- Links a gripper finger, a ball carriage and a drive rack; 9,000 a year.
- Datum: middle of the carriage's top face; x outward along the travel, z up.
- Carriage: 17 mm wide, M2 threads 2.5 mm deep at (±4, ±6). The side of its steel block, y = -8.5, is ground.
- Finger on top: M3 screws at x = -6 and 8, 2.5 mm pin at 0, all on y = 0.
- Rack: top face at z = -12.5, held by an M2.5 screw at (6.5, -12.75). About the screw a tenon stands 1.5 mm up from that face, 7 mm long and 5.6 mm wide, its long top edges bevelled 1 mm at 45 degrees. Its pitch line, y = -15.5, must stay true to the carriage.
- Slot in the head, from z = -8 down: y = -17.5 to -8, and 19.04 mm long below z = -10.5, longer above. It must stop the jaw after 10 mm, with the outer end at x = 11.02 when open.
- Loads: 10 N grip, 77 N from the rack if blocked, 0.62 N m, 150 N down.
- Top face no higher than z = 3.5.

The finger's M3 threads get only 3.5 mm of plate and the M2 heads clamp on 1 mm, so I choose 7075-T6. The jaw is milled, with every face that locates the rack cut in one set-up from below.

A 0.8 mm lip bears on the carriage's ground side and takes the play of the four M2 screws out of the rack's position. Beside the carriage, with 0.5 mm clearance, a leg drops 12 mm through the slot. It is 9 mm long, so a 19.04 mm slot stops it after 10 mm. At 77 N its root bends with about 77 x 14 / (7.5 x 9² / 6) = 11 MPa, before the screw hole.

The foot has a 90 degree vee along the travel, 5.6 mm wide at its mouth. The M2.5 screw, sunk in the top, draws the rack into it without side play.

The part in CadQuery (millimetres):

```python
"""Jaw."""

import cadquery as cq

SCREWS = {
    2: dict(pitch=0.4, clear=2.4, bore=4.2, head=3.8, key=1.5, cone=4.5),
    2.5: dict(pitch=0.45, clear=2.9, bore=5.0, head=4.5, key=2.0, cone=5.6),
    3: dict(pitch=0.5, clear=3.4, bore=6.0, head=5.5, key=2.5, cone=6.7),
    4: dict(pitch=0.7, clear=4.5, bore=7.5, head=7.0, key=3.0, cone=9.0),
}
EDGE = 0.3  # broken edges and lead-ins
BODY_H = 64
COVER_T = 4.5
HEAD_H = 14
GUIDE_H = 8
CARRIAGE_W = 17
CARRIAGE_HOLES = (8, 12)
JAW_T, JAW_OUTER, JAW_INNER, JAW_CORNER, JAW_NOTCH_R, JAW_EDGE = 3.5, 11, 9, 1, 4, 0.2
JAW_SCREW = 2
JAW_SINK = 2.5
FINGER_THREAD, FINGER_HOLES, FINGER_PIN = 3, (-6, 8), 2.5
LEG_L, LEG_W, LEG_GAP = 9, 7.5, 0.5
LEG_SCREW = 2.5
LEG_SINK = 4
LIP_W, LIP_H = 0.8, 0.8  # reference edge: bears on the ground side of the carriage's steel block
VEE_W = 5.6
VEE_SLOT, VEE_SLOT_DEEP = 3, 2  # relief in the vee's root
RACK_FACE = 4
RACK_FLOAT = 0.5
PLATE_T = 5
BODY_TOP = COVER_T + BODY_H
HEAD_TOP = BODY_TOP + HEAD_H
JAW_LEVEL = HEAD_TOP + GUIDE_H
RACK_LEVEL = BODY_TOP + PLATE_T + RACK_FLOAT
LEG_AT = (JAW_OUTER - LEG_L / 2, -(CARRIAGE_W + LEG_W) / 2 - LEG_GAP)
LEG_FOOT = RACK_LEVEL + RACK_FACE + RACK_FLOAT - JAW_LEVEL


def grid(across, along, about=(0, 0)):
    return [(about[0] + i * across / 2, about[1] + k * along / 2) for i, k in ((-1, -1), (1, -1), (1, 1), (-1, 1))]


JAW_SCREWS = grid(*CARRIAGE_HOLES)

side, far = CARRIAGE_W / 2, LEG_AT[1] - LEG_W / 2
notch = (JAW_OUTER - LEG_L, -side - LIP_W)

jaw = (
    cq.Workplane("XY", origin=(0, 0, -LIP_H))
    .polyline([(-JAW_INNER, side), (-JAW_INNER, notch[1]), notch, (notch[0], far), (JAW_OUTER, far), (JAW_OUTER, side)])
    .close()
    .extrude(LIP_H + JAW_T)
    .edges("|Z and (<X or >X or <Y)")
    .fillet(JAW_CORNER)
    .edges(cq.selectors.NearestToPointSelector((notch[0], notch[1], (JAW_T - LIP_H) / 2)))
    .fillet(JAW_NOTCH_R)
    .faces(">Z")
    .edges()
    .chamfer(JAW_EDGE)
)

# lip along the carriage
carriage = cq.Workplane("XY").rect(2 * JAW_OUTER, CARRIAGE_W).extrude(-LIP_H)
jaw = jaw.cut(carriage)

leg = (
    cq.Workplane("XY")
    .center(*LEG_AT)
    .rect(LEG_L, LEG_W)
    .extrude(LEG_FOOT)
    .edges("|Z")
    .fillet(JAW_CORNER)
)
jaw = jaw.union(leg)

# vee for the rack's tenon
vee = (
    cq.Workplane("YZ", origin=(0, LEG_AT[1], LEG_FOOT))
    .polyline([
        (-VEE_W / 2, 0),
        (-VEE_SLOT / 2, (VEE_W - VEE_SLOT) / 2),
        (-VEE_SLOT / 2, VEE_SLOT_DEEP),
        (VEE_SLOT / 2, VEE_SLOT_DEEP),
        (VEE_SLOT / 2, (VEE_W - VEE_SLOT) / 2),
        (VEE_W / 2, 0),
    ])
    .close()
    .extrude(JAW_OUTER)
)
jaw = jaw.cut(vee)

leg_bore = SCREWS[LEG_SCREW]["bore"]
result = (
    jaw.faces(">Z")
    .workplane(origin=(0, 0, 0))
    .pushPoints([LEG_AT])
    .hole(SCREWS[LEG_SCREW]["clear"])
    .pushPoints([LEG_AT])
    .cskHole(leg_bore, leg_bore + 2 * EDGE, 90, depth=LEG_SINK)
    .pushPoints(JAW_SCREWS)
    .cboreHole(SCREWS[JAW_SCREW]["clear"], SCREWS[JAW_SCREW]["bore"], JAW_SINK)
    .pushPoints([(x, 0) for x in FINGER_HOLES])
    .hole(FINGER_THREAD)
    .pushPoints([(0, 0)])
    .cskHole(FINGER_PIN, FINGER_PIN + EDGE, 90, depth=JAW_T)
)
```
